A server rail's flange sits on the front of a rack post 1.5 to 3 mm thick, and this sliding part must close behind the post. Take the flange's post face as zero and heights from the bracket on which the part slides. The post's edge is at 1.05 mm. Two 8.9 mm square pegs at ±15.875 mm, 8.6 mm up, reach 11 mm back, with an M5 screw between them. A fixed 5 mm stud stands 28 mm back, with a 7.5 mm collar at 3.4 mm; guides 52 to 60 mm back are 38.4 mm apart. Two rivets with 3 mm shanks, 45 mm back at ±11 mm, drop into seats in the bracket to lock the part. A 4.8 mm coil spring runs from the stud to a point 62 mm back and 8.75 mm up, pulling 4.9 N closed and 13 N open. A fingertip lifts the tail from below, 58 mm back, before the part is drawn 15.5 mm. We use 200,000 a year, indoors.

The post has to pass the peg tips, so the part opens 15.5 mm, and its nose must slip between the pegs. Their inner edges are 22.8 mm apart; the nose is 21.6 mm wide. The tail widens to 37.2 mm, for the guides and the two rivets.

It is one stamping of 1.5 mm galvanised DX51D: a flat plate with a nose turned up at the front and a finger grip at the back. The nose leans 1.5° forward, so its tip, 14.25 mm up, touches the post first. The spring pulls lower, at 8.75 mm, and this couple presses the tail down into the seats. Contact at the foot of the nose would lift the tail instead.

A slot 5.6 mm wide runs along the stud and allows the full stroke with the tail lifted. Two notches in the grip leave a 2.2 mm post for the spring's eye. The nose has a 5.5 mm hole for the screw.

The part in FreeCAD (millimetres):

```python
"""Front latch.

x = 0 is the flange's post face, and x runs forward, so the tail has negative x.
z = 0 lies 9.75 mm below the face of the bracket on which the latch slides (BRACKET_TOP).
"""

import FreeCAD as App
import Part
from FreeCAD import Vector
from math import cos, radians, sin, tan

T = 1.2
PLAY = 0.15
SIDES = (1, -1)
SERVER_W = 426
STAND_OFF = T
PEG_Z = (465.1 - SERVER_W) / 2 - STAND_OFF
FLANGE_TOP = 25.1
SCREW_HOLE = 5.5
HOLE_PLAY = 0.1
INNER_H = 7.2
TRACK_TOP = INNER_H + PLAY + T
STROKE, LIFT, LEAN = 15.5, 3.2, 1.5  # its tilt when lifted out of the seats
BRACKET_TOP, SLIDER_T = TRACK_TOP + T, 1.5
SLIDER_Z, SLIDER_TAIL, SLIDER_W, NOSE_W, GRIP_TOP, NOSE_TOP = BRACKET_TOP + 0.05, -63.5, 37.2, 21.6, 20.5, 24
SLIDER_TOP = SLIDER_Z + SLIDER_T
WAIST = [(-38.5, SLIDER_W / 2, 5), (-26, NOSE_W / 2, 12)]
GUIDE_X = -45
GUIDE_Y = 11
GUIDE_SHANK = 3
SEAT_X, SEAT_L, SEAT_W, SEAT_R, SEAT_H = -43.5, 12, 7.4, 2, 0.6
WINDOW = [(-56, 1.5, 1), (-52, 4.75, 1), (-38, 4.75, 1), (-34.5, 1.5, 1)]
SIDE_SLOT_X, SIDE_SLOT_Y, SIDE_SLOT = -13.5, 7.5, (12, 1.8)
STUD_X = -28
STUD_SLOT = 5.6
SLOT_RUN = STROKE + (NOSE_TOP - SLIDER_TOP) * sin(radians(LIFT))
ANCHOR_Z = 18.5
ANCHOR_W = 2.2


def slider_section():
    """Corners (x, z) of the bent strip, before its bends are rounded."""
    lean, half = radians(LEAN), SLIDER_T / 2

    def nose_x(z, side):
        return -half - (NOSE_TOP - z) * tan(lean) + side * half / cos(lean)

    return [
        (SLIDER_TAIL, GRIP_TOP),
        (SLIDER_TAIL, SLIDER_Z),
        (nose_x(SLIDER_Z, 1), SLIDER_Z),
        (-half + half * cos(lean), NOSE_TOP - half * sin(lean)),
        (-half - half * cos(lean), NOSE_TOP + half * sin(lean)),
        (nose_x(SLIDER_TOP, -1), SLIDER_TOP),
        (SLIDER_TAIL + SLIDER_T, SLIDER_TOP),
        (SLIDER_TAIL + SLIDER_T, GRIP_TOP),
    ]


def symmetric(half):
    return half + [(x, -y, *r) for x, y, *r in reversed(half)]


def prism(points, direction):
    return Part.Face(Part.makePolygon(points + points[:1])).extrude(direction)


def bends(shape, z):
    """The edges across the strip at height z."""
    centres = [(e, e.CenterOfMass) for e in shape.Edges]
    return [e for e, c in centres if abs(c.y) < 1e-4 and abs(c.z - z) < 1e-4]


def outline(corners):
    """A prism from its corners; a third number rounds that corner."""
    shape = prism([Vector(c[0], c[1], 0) for c in corners], Vector(0, 0, FLANGE_TOP))
    for x, y, *r in corners:
        if r:
            middle = Vector(x, y, FLANGE_TOP / 2)
            corner = [e for e in shape.Edges if (e.CenterOfMass - middle).Length < 1e-4]
            shape = shape.makeFillet(r[0], corner)
    return shape


def slot(x, y, length, width):
    """A slot along x, centred on (x, y); its length includes the round ends."""
    r = width / 2
    left, right = x - length / 2 + r, x + length / 2 - r
    sides = [
        Part.LineSegment(Vector(left, y - r, 0), Vector(right, y - r, 0)),
        Part.Arc(Vector(right, y - r, 0), Vector(right + r, y, 0), Vector(right, y + r, 0)),
        Part.LineSegment(Vector(right, y + r, 0), Vector(left, y + r, 0)),
        Part.Arc(Vector(left, y + r, 0), Vector(left - r, y, 0), Vector(left, y - r, 0)),
    ]
    wire = Part.Wire([side.toShape() for side in sides])
    return Part.Face(wire).extrude(Vector(0, 0, FLANGE_TOP))


def emboss(length, width, r, height):
    """A raised pad with walls at 45 degrees, on z = 0, and a straight root below it."""
    length, width = length + 2 * height, width + 2 * height
    pad = Part.makeBox(length, width, 2 * height, Vector(-length / 2, -width / 2, -height))
    pad = pad.makeFillet(r + height, [e for e in pad.Edges if abs(e.CenterOfMass.z) < 1e-4])
    return pad.makeChamfer(height, [e for e in pad.Edges if e.CenterOfMass.z > height - 1e-4])


def anchor_notch():
    """One of two notches (z, y) in the front latch's grip; the spring hooks round the post between them."""
    neck, low, high = ANCHOR_W / 2, ANCHOR_Z - 0.8, ANCHOR_Z + 0.8
    return [(GRIP_TOP, neck + 0.5), (high, neck + 0.5), (high, neck), (low, neck), (low, neck + 2.2), (GRIP_TOP, neck + 2.2)]


latch = prism([Vector(x, SLIDER_W / 2, z) for x, z in slider_section()], Vector(0, -SLIDER_W, 0))
latch = latch.makeFillet(SLIDER_T, bends(latch, SLIDER_TOP))
latch = latch.makeFillet(2 * SLIDER_T, bends(latch, SLIDER_Z))
latch = latch.common(outline(symmetric([(SLIDER_TAIL, SLIDER_W / 2), *WAIST, (T, NOSE_W / 2)])))
latch = latch.cut(outline(symmetric(WINDOW)))
latch = latch.cut(slot(STUD_X + SLOT_RUN / 2, 0, SLOT_RUN + STUD_SLOT, STUD_SLOT))
for s in SIDES:
    latch = latch.cut(slot(SIDE_SLOT_X, s * SIDE_SLOT_Y, *SIDE_SLOT))
    latch = latch.cut(prism([Vector(SLIDER_TAIL, s * y, z) for z, y in anchor_notch()], Vector(SLIDER_T, 0, 0)))

screw_axis = Vector(-cos(radians(LEAN)), 0, sin(radians(LEAN)))
latch = latch.cut(Part.makeCylinder(SCREW_HOLE / 2, 2 * T, Vector(0, 0, PEG_Z), screw_axis))

# Raised seats of the guide rivets
seat = emboss(SEAT_L, SEAT_W, SEAT_R, SEAT_H)
for s in SIDES:
    latch = latch.fuse(seat.translated(Vector(SEAT_X, s * GUIDE_Y, SLIDER_TOP)))
    latch = latch.cut(seat.translated(Vector(SEAT_X, s * GUIDE_Y, SLIDER_Z)))
    latch = latch.cut(Part.makeCylinder((GUIDE_SHANK + HOLE_PLAY) / 2, FLANGE_TOP, Vector(GUIDE_X, s * GUIDE_Y, 0)))

result = latch.removeSplitter()
Part.show(result)
```
